The converters, motor drivers and controller of an underwater vehicle sit in one dry tube, 400 mm long, which must stand 45 bar from outside and pass 300 W of heat to the water. Each end takes a cap with a 144.9 mm spigot, 22 mm long with two O-rings, and a 160 mm flange held by eight M4 screws on a 153 mm circle; inside, a heat-carrying shoe with a 143.95 mm round back is pressed against the bore. Two pairs of 25 mm wide saddles, centred 125 mm each side of the middle, grip it on a 158 mm diameter and must also keep it from sliding lengthways; 100 a year, in salt water.

Heat decides the material: 6061 carries it well from the shoe to the sea, and anodising protects it. The tube is turned and bored from thick-walled stock, half from each end.

The bore is 144 mm and the outside 160 mm. Two shallow waists of 158 mm, 25.4 mm wide, drop into the saddles and stop the tube from sliding. The wall there is 7 mm, and 45 bar gives 2 × 4.5 × 79² / (79² − 72²) = 53 MPa at the bore, far below the alloy's yield.

The last 24 mm at each end are opened to 145 mm for the cap's rings, with a 1 mm chamfer to lead them in. This also lets the shoe pass the sealing face freely on its way to the tighter bore. The M4 threads are 12 mm deep in the end faces, outside the seals, so they can't leak into the tube. The sea must still be kept out of them, or the aluminium corrodes round the stainless screws and they seize: the screws are set with threadlocker.

The model, in CadQuery:

```python
"""Pod tube."""

import cadquery as cq

PITCH = {2.5: 0.45, 3: 0.5, 4: 0.7, 5: 0.8, 6: 1, 8: 1.25, 10: 1.5, 14: 2, 16: 2}  # ISO metric coarse
POD_D, POD_BORE, POD_SEAT, POD_L, POD_PCD = 160, 144, 145, 400, 153
POD_SPIGOT = 22
SADDLE_T = 25
SADDLE_Y = 125
SADDLE_SEAT = 158


def ring(outer, inner, z, length):
    """A plain ring from z upward."""
    return cq.Workplane("XY", origin=(0, 0, z)).circle(outer / 2).circle(inner / 2).extrude(length)


def drill(body, face, pcd, count, d, depth):
    return (
        body.faces(face)
        .workplane(origin=(0, 0, 0))
        .polarArray(pcd / 2, 0, 360, count)
        .circle(d / 2)
        .cutBlind(-depth)
    )


def tap(body, face, pcd, count, d, depth):
    """A blind thread, with its core hole three pitches deeper."""
    pitch = PITCH[d]
    body = drill(body, face, pcd, count, d, depth)
    return drill(body, face, pcd, count, round(d - pitch, 1), depth + 3 * pitch)


half, seat = POD_L / 2, POD_L / 2 - POD_SPIGOT - 2

tube = ring(POD_D, POD_BORE, -half, POD_L)
for z in (-half, seat):
    tube = tube.cut(cq.Workplane("XY", origin=(0, 0, z)).circle(POD_SEAT / 2).extrude(half - seat))
for z in (-SADDLE_Y, SADDLE_Y):
    tube = tube.cut(ring(POD_D + 2, SADDLE_SEAT, z - SADDLE_T / 2 - 0.2, SADDLE_T + 0.4))

tube = tube.faces("<Z or >Z").edges(cq.selectors.RadiusNthSelector(0)).chamfer(1)
tube = tube.faces("<Z or >Z").edges(cq.selectors.RadiusNthSelector(-1)).chamfer(0.4)

for face in (">Z", "<Z"):
    tube = tap(tube, face, POD_PCD, 8, 4, 12)

result = tube
```
